Four toothed belts run side by side round the front roller of a pallet conveyor, and this ring keeps two neighbours apart and on their tracks. The roller's shell is 69.85 in diameter, the belts run on it by the tips of their 2.5 mm teeth under a back 3.5 thick, and the gaps between them are 11 wide, centred at 0 and ±362 from the roller's middle. Pallets ride on the belts and must never touch the ring, a drifting belt may push it sideways with 100 N, and 360 are needed a year.

The rim has to reach past the belt's teeth, so that a drifting belt doesn't climb on to it, but stay under the pallet. The teeth's roots run at a radius of 37.4 and the belt's surface at 40.9. I put the rim at 39.5, a diameter of 79. It overlaps 2.1 mm of the back and stays 1.4 below the surface.

In the 11 mm gap a width of 7 leaves 2 mm on either side, so a belt that runs true doesn't rub. Both sides of the rim are flared, 2 mm in radius over 0.8 of width, to lead a drifting edge back and not cut it. The flare starts at a radius of 37.5, only 0.1 above the roots, so a belt that has drifted over leans on the ring's upright side with the ends of its teeth, and hardly with its back. About twelve teeth lie on the roller, each with an end of 11 mm², and 100 N presses them with 0.8 MPa, which the belt's polyurethane bears.

The ring is turned from S235 hollow bar, which leaves little to bore out. Its 70 mm bore slides along the shell to its place and is bonded there. The 100 N push loads about 1500 mm² of glue with 0.07 MPa, so no groove or pin has to weaken the shell.

CAD program (build123d, mm):

```python
"""Belt ring."""

from build123d import *

ROLLERS = 11
ROLLER_SLIP = 70  # bore of the ring, which is slid on and bonded
TAIL = 0
NOSE = ROLLERS - 1
RING_D = {TAIL: 82, NOSE: 79}
RING_W = 7
RING_FLARE = (2, 0.8)


def lathe(profile):
    """Revolves (diameter, z) points about z."""
    with BuildSketch(Plane.XZ) as section:
        Polygon(*[(d / 2, z) for d, z in profile], align=None)
    revolve(section.sketch, axis=Axis.Z)


def ring_rim(d):
    """From one face over the rim to the other: both sides are flared, to lead the belts in."""
    half = [(d - 2 * RING_FLARE[0], RING_W / 2), (d, RING_W / 2 - RING_FLARE[1])]
    return half + [(across, -z) for across, z in half[::-1]]


d = RING_D[NOSE]

with BuildPart() as ring:
    lathe([(ROLLER_SLIP, RING_W / 2), *ring_rim(d), (ROLLER_SLIP, -RING_W / 2)])

result = ring.part
```
